The motor of our drone sits behind the tail, and this part carries and fairs it. Take y aft from the tail's edge and z up from the chord plane.

The motor's axis is at z 34. The motor is 35 mm across and reaches from y 31 forward to y -13. All but its last 8 mm turns. It hangs on a cross-shaped plate, 48.8 mm across and 2 mm thick, whose front face is at y 31. Four M2.5 screws hold the plate, on a 43 mm circle at 45 degrees. The plate must come off with the motor.

Ahead, the body's two 0.8 mm skins are open at the tail. The space between them is free from y -15 aft, over x ±50. Three motor wires with a 12 by 6 mm plug must pass under the motor without touching it, and cooling air must flow aft past it.

Hard landings press the motor group down with 300 N (250 g at 122 g). Torque peaks at 0.7 N m. 100 a year.

The shape runs from a wide, flat tail to a round motor mount, with air ways and a wire duct inside. Printing in PA12 powder makes that in one piece.

A spigot 90 mm wide and 8 mm long enters the tail and is bonded to both skins. It closes the open end as a bulkhead, so the 300 N goes into both skins and not into one edge.

The bore starts at 20.3 mm radius, 2.8 mm clear of the turning bell, and widens to 23.5 mm for the air. A further passage on each side lies below the motor. The duct is 14 by 7 mm inside and straight, so the plug goes through. Its roof stays 2.3 mm below the bell and ends at the motor's fixed base.

A 49 mm recess centres the plate. The wall is only 2 mm ahead of it, so four 7 mm bosses hold threaded inserts for the screws.

CAD program (CadQuery, mm):

```python
"""Pod cowl. Here y counts from a point ahead of the nose, and the tail's edge lies at y 612; z is up from the chord plane."""

import math
import cadquery as cq

UP, DOWN = 1, -1
STATIONS = (0.02, 0.08, 0.18, 0.32, 0.5, 0.7, 0.87)
BODY_LINES = [
    (0, 15, 612, (18, 41.5, 63, 71.5, 61, 39, 17.5), (13, 25, 34, 39, 37, 29, 17.5)),
    (30, 25, 612, (16, 36.5, 57, 65.5, 57, 37.5, 17), (12, 23.5, 32.5, 37.5, 36, 29, 17.5)),
    (60, 51, 609, (12, 27, 42, 51, 49.5, 33.5, 15), (9.5, 19, 28, 33, 33, 29, 17.5)),
    (100, 101, 600, (9, 19.5, 30, 37.5, 38, 27, 12), (7.5, 14.5, 21, 26.5, 31, 29, 18.5)),
    (150, 158, 591, (8, 16.5, 24, 28, 27, 19, 9), (6.5, 12.5, 18, 22, 27.5, 26.5, 17)),
    (222, 213, 578, (7.5, 15, 20.5, 22, 19.5, 13.5, 7), (6.5, 12, 16.5, 18.5, 17, 12, 6)),
]
ROOT_X, POD_END = BODY_LINES[-1][0], BODY_LINES[0][2]
POD_RISE = [(370, 0), (420, 2.5), (480, 16), (540, 35.5), (580, 49), (POD_END, 58.5)]  # y, height of the motor pod over the spine
POD_WIDTH, POD_FULLNESS = 32, 2.8
WING_LINES = [(ROOT_X, 213, 0, 578, 0, 1), (492, 350, 1, 591, 2, 0.66), (1078, 648, 6, 794, 15, 0.4)]
KINK_X = WING_LINES[1][0]
SKIN = 0.8
SEAM = 0.08  # half of the bond line between two skins
GLUE = 0.15  # bond line between a skin and what lies in it
UNDER = SKIN + GLUE  # depth under the outside of what is bonded in a skin
JOINT_GAP = 0.3  # between the tail's edge and the cowl
SLIP = 0.2  # play of the motor plate in its recess
MOTOR_Z = 34
MOTOR_FACE = 643
MOTOR_PLATE = (48.8, 2)
PLATE_HOLES = 43
MOTOR_BASE = 8
COWL_R = 25.5
COWL_LINES = [(POD_END + JOINT_GAP, 0), (618, 0.38), (625, 0.78), (632, 0.96), (638, 1), (MOTOR_FACE + MOTOR_PLATE[1], 1)]  # y, roundness
COWL_FOOT, COWL_SPIGOT, COWL_BOSS = 52, 8, (7, 5.5)  # boss round an insert: diameter, length
SPIGOT_X = 45  # half the width of the spigot
COWL_TIP = 49  # its foot is cut off square before it runs out to a feather edge
COWL_BORE = [(596, 20.3), (POD_END, 20.3), (632, 23.5), (MOTOR_FACE, 23.5)]  # y, radius
COWL_LOBES = [(600, 17.5, 17, 16), (634, 13, 22, 9)]  # a further air way to each side below the motor: y, x, z, diameter
DUCT_W, DUCT_Z, DUCT_FRONT = 14, (6, 13), 598  # straight and open at both ends: it passes the motor's plug
PROP_Y = 655


def curve(knots, values, start=None, end=None):
    """The cubic spline through values, as a function; start and end are its slopes there, or None for a free end."""
    n, h = len(knots) - 1, [b - a for a, b in zip(knots, knots[1:])]
    rate = [(b - a) / d for a, b, d in zip(values, values[1:], h)]
    rows = [[0, 2, 1, 3 * rate[0]] if start is None else [0, 1, 0, start]]
    rows += [[h[i], 2 * (h[i - 1] + h[i]), h[i - 1], 3 * (h[i] * rate[i - 1] + h[i - 1] * rate[i])] for i in range(1, n)]
    rows += [[1, 2, 0, 3 * rate[-1]] if end is None else [0, 1, 0, end]]
    for above, row in zip(rows, rows[1:]):
        f = row[0] / above[1]
        row[1], row[3] = row[1] - f * above[2], row[3] - f * above[3]
    slope = [0] * (n + 2)
    for i in range(n, -1, -1):
        slope[i] = (rows[i][3] - rows[i][2] * slope[i + 1]) / rows[i][1]

    def value(at):
        i = min(max(sum(knot <= at for knot in knots) - 1, 0), n - 1)
        t = (at - knots[i]) / h[i]
        return values[i] + h[i] * t * (slope[i] + t * (3 * rate[i] - 2 * slope[i] - slope[i + 1] + t * (slope[i] + slope[i + 1] - 2 * rate[i])))

    return value


def steps(a, b, count):
    return [a + (b - a) * k / count for k in range(count + 1)]


def across(column, end=None):
    return curve([row[0] for row in BODY_LINES], [column(row) for row in BODY_LINES], 0, end)


SWEEP = (WING_LINES[1][1] - WING_LINES[0][1]) / (KINK_X - ROOT_X)
BODY_FRONT, BODY_REAR = across(lambda row: row[1], SWEEP), across(lambda row: row[2])
BODY_HEIGHTS = {side: [across(lambda row: row[3 if side == UP else 4][k]) for k in range(len(STATIONS))] for side in (UP, DOWN)}
POD = curve(*zip(*POD_RISE), 0)


def aerofoil(x, side):
    """Leading edge, trailing edge (y, z each) and half thickness over the root of the chord fraction, at x."""
    if x <= ROOT_X:
        edges, heights = (BODY_FRONT(x), 0, BODY_REAR(x), 0), [h(x) for h in BODY_HEIGHTS[side]]
    else:
        a, b = WING_LINES[:2] if x <= KINK_X else WING_LINES[1:]
        *edges, size = (u + (v - u) * (x - a[0]) / (b[0] - a[0]) for u, v in zip(a[1:], b[1:]))
        heights = [size * h for h in BODY_LINES[-1][3 if side == UP else 4]]
    return *edges, curve([0, *map(math.sqrt, STATIONS), 1], [SEAM, *heights, SEAM + SKIN])


def surface(x, t, side):
    """The outside at x, where t runs from 0 at the leading edge to 1 at the trailing edge."""
    y0, z0, y1, z1, half = aerofoil(abs(x), side)
    y = y0 + (y1 - y0) * t * t
    pod = POD(y) * math.exp(-abs(x / POD_WIDTH) ** POD_FULLNESS) if side == UP and y > POD_RISE[0][0] else 0
    return cq.Vector(x, y, z0 + (z1 - z0) * t * t + side * half(t) + pod)


def inward(x, t, side, depth):
    """The point that lies depth under the outside."""
    span, chord = surface(x + 0.01, t, side) - surface(x - 0.01, t, side), surface(x, t + 1e-4, side) - surface(x, t - 1e-4, side)
    return surface(x, t, side) - span.cross(chord).normalized() * (side * depth)


def height(x, y, side=UP, depth=0.0):
    """z of the outside over (x, y), or of the surface that lies depth under it."""
    u, v = x, y
    for _ in range(6 if depth else 1):
        y0, _, y1, _, _ = aerofoil(abs(u), side)
        point = inward(u, math.sqrt(max(v - y0, 0) / (y1 - y0)), side, depth)
        u, v = u + x - point.x, v + y - point.y
    return point.z


def spline(points):
    return cq.Edge.makeSpline(points, parameters=list(range(len(points))))


def ring(*runs):
    """A closed wire: a spline through each run of points, and lines from one run to the next."""
    edges = []
    for run, after in zip(runs, (*runs[1:], runs[0])):
        edges += [spline(run)] if len(run) > 1 else []
        edges += [cq.Edge.makeLine(run[-1], after[0])] if (run[-1] - after[0]).Length > 1e-6 else []
    return cq.Wire.assembleEdges(edges)


def block(x0, x1, y0, y1, z0, z1):
    return cq.Workplane("XY", origin=(x0, y0, z0)).box(x1 - x0, y1 - y0, z1 - z0, centered=False)


PLATE_SCREWS = [(PLATE_HOLES / 2 * math.cos(a), PLATE_HOLES / 2 * math.sin(a)) for a in (math.radians(45 + 90 * k) for k in range(4))]


def cowl_section(y, roundness):
    def point(flat, angle):
        return flat * (1 - roundness) + cq.Vector(COWL_R * math.sin(angle), 0, MOTOR_Z + COWL_R * math.cos(angle)) * roundness + cq.Vector(0, y, 0)

    back = math.radians(140)
    top = [point(cq.Vector(COWL_FOOT * u, 0, surface(COWL_FOOT * u, 1, UP).z), back * u) for u in steps(-1, 1, 24)]
    belly = [point(cq.Vector(-COWL_FOOT * u, 0, -SEAM - SKIN), math.pi + (math.pi - back - 0.05) * u) for u in steps(-1, 1, 8)]
    return ring(top, belly)


def spigot(y):  # bonded to both shells, so that it closes the tail as a bulkhead
    xs = steps(-SPIGOT_X, SPIGOT_X, 24)
    return ring([cq.Vector(x, y, height(x, y, UP, UNDER + 0.1)) for x in xs], [cq.Vector(x, y, height(x, y, DOWN, UNDER)) for x in xs[::-1]])


(floor, roof), (boss_d, boss_l), end = DUCT_Z, COWL_BOSS, COWL_LINES[-1][0]


def duct(by):
    return (
        cq.Workplane("XZ", origin=(0, end, (floor + roof) / 2))
        .rect(DUCT_W + 2 * by, roof - floor + 2 * by)
        .extrude(end - DUCT_FRONT)
        .edges("|Y")
        .fillet(1 + by)
    )


part = (
    cq.Workplane(obj=cq.Solid.makeLoft([cowl_section(*row) for row in COWL_LINES]))
    .intersect(block(-COWL_TIP, COWL_TIP, POD_END, PROP_Y, -10, 2 * MOTOR_Z))
    .union(cq.Workplane(obj=cq.Solid.makeLoft([spigot(y) for y in (POD_END - COWL_SPIGOT, POD_END + 1)], True)))
)

bore = (
    cq.Workplane("XY", origin=(0, 0, MOTOR_Z))
    .polyline([(0, COWL_BORE[0][0]), *(point[::-1] for point in COWL_BORE), (0, MOTOR_FACE)])
    .close()
    .revolve(360, (0, 0, 0), (0, 1, 0))
)
part = part.cut(bore)
for s in (-1, 1):
    circles = [cq.Wire.makeCircle(d / 2, cq.Vector(s * x, y, z), cq.Vector(0, 1, 0)) for y, x, z, d in COWL_LOBES]
    part = part.cut(cq.Workplane(obj=cq.Solid.makeLoft(circles, True)))

part = part.union(duct(1.2))  # its roof keeps the phase wires off the bell, and ends at the motor's fixed base
part = part.cut(duct(0)).cut(block(-DUCT_W / 2, DUCT_W / 2, MOTOR_FACE - MOTOR_BASE, end, floor + 2, MOTOR_Z))

face = cq.Workplane("XZ", origin=(0, MOTOR_FACE, MOTOR_Z))
part = part.union(face.pushPoints(PLATE_SCREWS).circle(boss_d / 2).extrude(boss_l))
part = part.cut(face.pushPoints(PLATE_SCREWS).circle(3.5 / 2).extrude(boss_l - 0.9))
part = part.cut(face.circle((MOTOR_PLATE[0] + SLIP) / 2).extrude(-2 * MOTOR_PLATE[1]))  # centres the motor plate

result = part
```
